- Job: second gear of the spur stage that turns a robot's turret; it drives the hollow input shaft of a reducer.
- Datum: the shoulder on that shaft. Above it the seat is 140 mm across and 25 mm long, with a key 8 mm wide, 3 mm proud and 21 mm long.
- Mating pinion: module 2.5, 21 teeth, 20° pressure angle, from 0 to 26 mm above the shoulder. Its axis is 157.5 mm away.
- Load: up to 220 N·m, both ways, with frequent reversals. The pinion turns at up to 3,000 rpm.
- Room: 382 mm across; 14 mm free below the shoulder, and a ceiling 32 mm above it.
- Surroundings: a closed room with fluid grease.
- The gear must not creep on its shaft.
- 400 a year.

The pinion and the centre distance settle the teeth: 2 × 157.5 / 2.5 − 21 = 105, a ratio of 5. The tip circle is 267.5 mm, well inside the room.

At 220 N·m the tooth force is 220 / 0.131 = 1,680 N. A face of 24 mm carries that easily and stays within the pinion's 26 mm. The pitch line runs at 8 m/s and reverses often, so wear matters more than strength. I choose 16MnCr5, hobbed and case-hardened. Each tooth is 0.125 mm thin for backlash.

Hardening moves the bore, so it is ground afterwards, to 0.035 mm over the shaft. Retaining compound fills that gap and stops creep, while the key takes the torque: 3,140 N on 3 x 21 mm is 50 N/mm². The keyway is 3.3 mm deep, which leaves 0.3 mm over the key.

The body is a plain disc with 0.5 mm chamfers, turned in simple set-ups.

CAD program (FreeCAD, mm):

```python
"""Turret gear."""

import FreeCAD as App
import Part
from FreeCAD import Vector
from math import acos, cos, degrees, pi, radians, sin, tan

SLIP = 0.035  # over size in the bore of a keyed hub; retaining compound fills it
LARGE_KEY = (8, 3)

module, teeth, width, bore = 2.5, 105, 24, 140
key = LARGE_KEY
pitch_r = module * teeth / 2


def polar(r, angle):
    return Vector(r * cos(radians(angle)), r * sin(radians(angle)), 0)


def flank(module, teeth, r):
    """Half the angle that an involute tooth fills at radius r, with its share of the backlash."""
    involute = lambda a: tan(a) - a
    base = module * teeth / 2 * cos(radians(20))
    return degrees((pi / 2 - 0.05) / teeth + involute(radians(20)) - involute(acos(min(1, base / r))))


def edge(r, s):
    return polar(r, s * (180 / teeth - flank(module, teeth, r)))


# Blank, with its four rims chamfered
inner, outer, c = (bore + SLIP) / 2, pitch_r + module, 0.5
section = [
    (inner + c, 0), (outer - c, 0), (outer, c), (outer, width - c),
    (outer - c, width), (inner + c, width), (inner, width - c), (inner, c),
]
points = [Vector(r, 0, z) for r, z in section]
profile = Part.Face(Part.makePolygon(points + points[:1]))
blank = profile.revolve(Vector(0, 0, 0), Vector(0, 0, 1), 360)
# The seam lies where a tooth gap and the keyway remove it
blank.rotate(Vector(0, 0, 0), Vector(0, 0, 1), 180 / teeth)

# Gap between two teeth
root, tip = pitch_r - 1.25 * module, pitch_r + module + 0.2
middle = (root + tip) / 2
peak = Vector(tip + 1, 0, 0)
outline = Part.Wire([
    Part.Arc(edge(root, -1), edge(middle, -1), edge(tip, -1)).toShape(),
    Part.makeLine(edge(tip, -1), peak),
    Part.makeLine(peak, edge(tip, 1)),
    Part.Arc(edge(tip, 1), edge(middle, 1), edge(root, 1)).toShape(),
    Part.makeLine(edge(root, 1), edge(root, -1)),
])
gap = Part.Face(outline).extrude(Vector(0, 0, width + 2))
gap.translate(Vector(0, 0, -1))
gaps = [
    gap.rotated(Vector(0, 0, 0), Vector(0, 0, 1), (2 * k + 1) * 180 / teeth)
    for k in range(teeth)
]

keyway = Part.makeBox(bore / 2 + key[1] + 0.3, key[0], width + 2, Vector(0, -key[0] / 2, -1))

result = blank.cut(gaps).cut(keyway)
Part.show(result)
```
